- Lowest cross piece of a heater's surround, between the hearth and the air inlet.
- Datum: hearth, brick face, centre line.
- Posts at both ends: inner faces 255.5 from centre.
- The inlet's lower edge is 30 high. The rail's front lines up with the rail above, 21 in front of the brick.
- Plates that close the inlet's ends have their front face 3 in front of the brick, reach down to 21 high and are joined to this rail.
- Load: a shoe may push it back with 100 N at mid-span.
- Indoors, mopped now and then, in plain view.
- Quantity: 3,000 a year.

A shoe against the middle is the only real load, and a plain 30 mm strip of 1 mm sheet would fold under it. One bend is enough: the upper edge turns back 18 mm, as far as the end plates.

This angle has a stiffness of about 850 mm⁴ against a push from the front. So 100 N bends it by 100 x 511³ / (48 x 200,000 x 850) = 1.6 mm, even with the ends taken as free to turn.

The return is at the top because it is useful there. It gives the inlet a smooth edge and the end plates something to weld to. The lower edge needs no fold.

I choose 1 mm stainless 430, which stands mopping. It is laser cut, welded between the posts and brushed with them.

The model, in CadQuery:

```python
"""Bottom rail."""

import cadquery as cq

T = 1
BEND_R = 1
SET = T + BEND_R  # from an outside corner to the flat
CASE_FRONT = -3
OPENING_X = 255.5
RAIL_FRONT = -21
SLOT_Z = (30, 75)
start = -OPENING_X
end = OPENING_X

strip = (
    cq.Workplane("YZ")
    .workplane(offset=start)
    .moveTo(CASE_FRONT, SLOT_Z[0])
    .lineTo(RAIL_FRONT + SET, SLOT_Z[0])
    .tangentArcPoint((RAIL_FRONT, SLOT_Z[0] - SET), relative=False)
    .lineTo(RAIL_FRONT, 0)
    .lineTo(RAIL_FRONT + T, 0)
    .lineTo(RAIL_FRONT + T, SLOT_Z[0] - SET)
    .tangentArcPoint((RAIL_FRONT + SET, SLOT_Z[0] - T), relative=False)
    .lineTo(CASE_FRONT, SLOT_Z[0] - T)
    .close()
    .extrude(end - start)
)

result = strip
```
